Most leads of an underwater vehicle enter its hull through the rear cap, which also cools the motor controllers and is pulled for service. Datum: the hull tube's end face.

- Tube: 130 outside, mouth 125 for 9 mm, seal seat 123 H8 from 12 to 27 deep. Three 4.5 mm holes through its wall, 6 mm from the end, at 90, 210 and 330 degrees.
- Fifteen screw-in fittings, M10 x 1.5, shank 12 long, hexagon 16 across flats, face seal 14.8 across.
- One zinc anode with an M4 stud, 5 long.
- A heat sink meets the cap 26 mm inside the datum, with M4 bolts 51 either side of the axis and 14 above it. It brings 30 W.
- The cap must come out with common hand tools, against its seals.
- Pressure 2 MPa, in sea water.
- 12 a year.

Fifteen fittings have to share one pressure-tight disc. Eleven sit on a 41 mm radius, 23 mm apart, which leaves 4.6 mm between the corners of neighbouring hexagons for a socket. The other four sit on a 17 mm radius. At least 13 mm of metal stays between threads.

The body is turned from 6061-T6, which carries the heat out to the water, and is anodised. Its floor is 10 mm thick over a 98 mm recess: 60 MPa at depth, and even tripled at a hole's edge 180 MPa, under the yield of 240. Two grooves on the spigot take 117 x 3 mm O-rings at 22% squeeze.

The heat sink bolts to the spigot's end face, in blind threads that stay 4 mm inside the grooves. The anode's thread is blind too, in the thick rim. It is tapped after the anodising, because the oxide would insulate the zinc from the cap and leave it unprotected. Two slots under the flange, 3 mm high and 6 deep, let a screwdriver lever against the tube's end, well outside the seals.

The model, in CadQuery:

```python
"""Rear cap."""

import math
import cadquery as cq

HULL_D = 130
HULL_SEAT = 123
HULL_MOUTH = 125
CAP_FLANGE, CAP_SPIGOT, CAP_LAND, CAP_ROOM, CAP_FLOOR = 24, 26, 10, 98, 10
HULL_GROOVE_D, HULL_GROOVE_WIDTH, HULL_GROOVES = 118.3, 4, (12, 18.5)  # for 117 x 3 O-rings
PRY_D, PRY_WIDTH, PRY_GAP, PRY_DEPTH = 32, 4, 3, 6  # two slots for a screwdriver under the rear cap's flange
REAR_LOCKS, LOCK_IN = (90, 210, 330), 6  # angles of the lock screws and their distance from the tube's end
ENTRY_OUTER, ENTRY_INNER, HULL_ANODE = (41, 11), (17, 4), (0, -56)
SINK_BOLT = (51, 14)
PITCH = {4: 0.7, 10: 1.5}
TAP_DRILL = {4: 3.3, 10: 8.5}


def polar(r, angle):
    return r * math.cos(math.radians(angle)), r * math.sin(math.radians(angle))


def circle_of(r, count, start=0):
    return [polar(r, start + 360 * k / count) for k in range(count)]


def at_z(points, z):
    return [(x, y, z) for x, y in points]


def revolved(profile):
    """A round piece, from the corners (diameter, z) of its half section."""
    return cq.Workplane("XZ").polyline([(d / 2, z) for d, z in profile]).close().revolve(360, (0, 0, 0), (0, 1, 0))


def tapped(points, along, m, length):
    """Cutters for tapped holes, threads plain at their major diameter."""
    d, depth = TAP_DRILL[m], length + math.ceil(4 * PITCH[m]) / 2
    tool = revolved([(0, 0), (m, 0), (m, length), (d, length), (d, depth), (0, depth + 0.3 * d)]).val()
    return [tool.moved(cq.Plane(origin=p, normal=along).location) for p in points]


HULL_CAP = [(HULL_SEAT - 1.2, -CAP_SPIGOT), (HULL_SEAT - 0.2, 1.5 - CAP_SPIGOT), (HULL_SEAT - 0.2, -CAP_LAND), (HULL_MOUTH - 0.2, 1 - CAP_LAND),
            (HULL_MOUTH - 0.2, 0), (HULL_D, 0), (HULL_D, CAP_FLANGE - 1), (HULL_D - 2, CAP_FLANGE)]
HULL_CAP_ROOM = [(CAP_ROOM + 1, -CAP_SPIGOT), (CAP_ROOM, 0.5 - CAP_SPIGOT), (CAP_ROOM, CAP_FLANGE - CAP_FLOOR), (0, CAP_FLANGE - CAP_FLOOR)]
REAR_LOCK_HOLES = [hole for angle in REAR_LOCKS
                   for hole in tapped([(*polar(HULL_MOUTH / 2 - 0.1, angle), -LOCK_IN)], (*polar(-1, angle), 0), 4, 7.5)]
ENTRIES = circle_of(*ENTRY_OUTER, 90) + circle_of(*ENTRY_INNER, 45)
SINK_BOLTS = [SINK_BOLT, (-SINK_BOLT[0], SINK_BOLT[1])]
REAR_CAP_HOLES = (REAR_LOCK_HOLES + tapped(at_z(ENTRIES, CAP_FLANGE), (0, 0, -1), 10, CAP_FLOOR + 3)
                  + tapped([(*HULL_ANODE, CAP_FLANGE)], (0, 0, -1), 4, 8)
                  + tapped(at_z(SINK_BOLTS, -CAP_SPIGOT), (0, 0, 1), 4, 9.5))
PRY_SPOTS = circle_of((HULL_D + PRY_D) / 2 - PRY_DEPTH, 2, 90)

cap = revolved([*HULL_CAP, (0, CAP_FLANGE), *HULL_CAP_ROOM[::-1]])
for start in HULL_GROOVES:
    end = start + HULL_GROOVE_WIDTH
    cap = cap.cut(revolved([(HULL_GROOVE_D, -start), (HULL_SEAT + 1, -start), (HULL_SEAT + 1, -end), (HULL_GROOVE_D, -end)]))
cap = cap.cut(cq.Workplane("XY", origin=(0, 0, PRY_GAP)).pushPoints(PRY_SPOTS).circle(PRY_D / 2).extrude(-PRY_WIDTH))
for hole in REAR_CAP_HOLES:
    cap = cap.cut(cq.Workplane(obj=hole))

result = cap
```
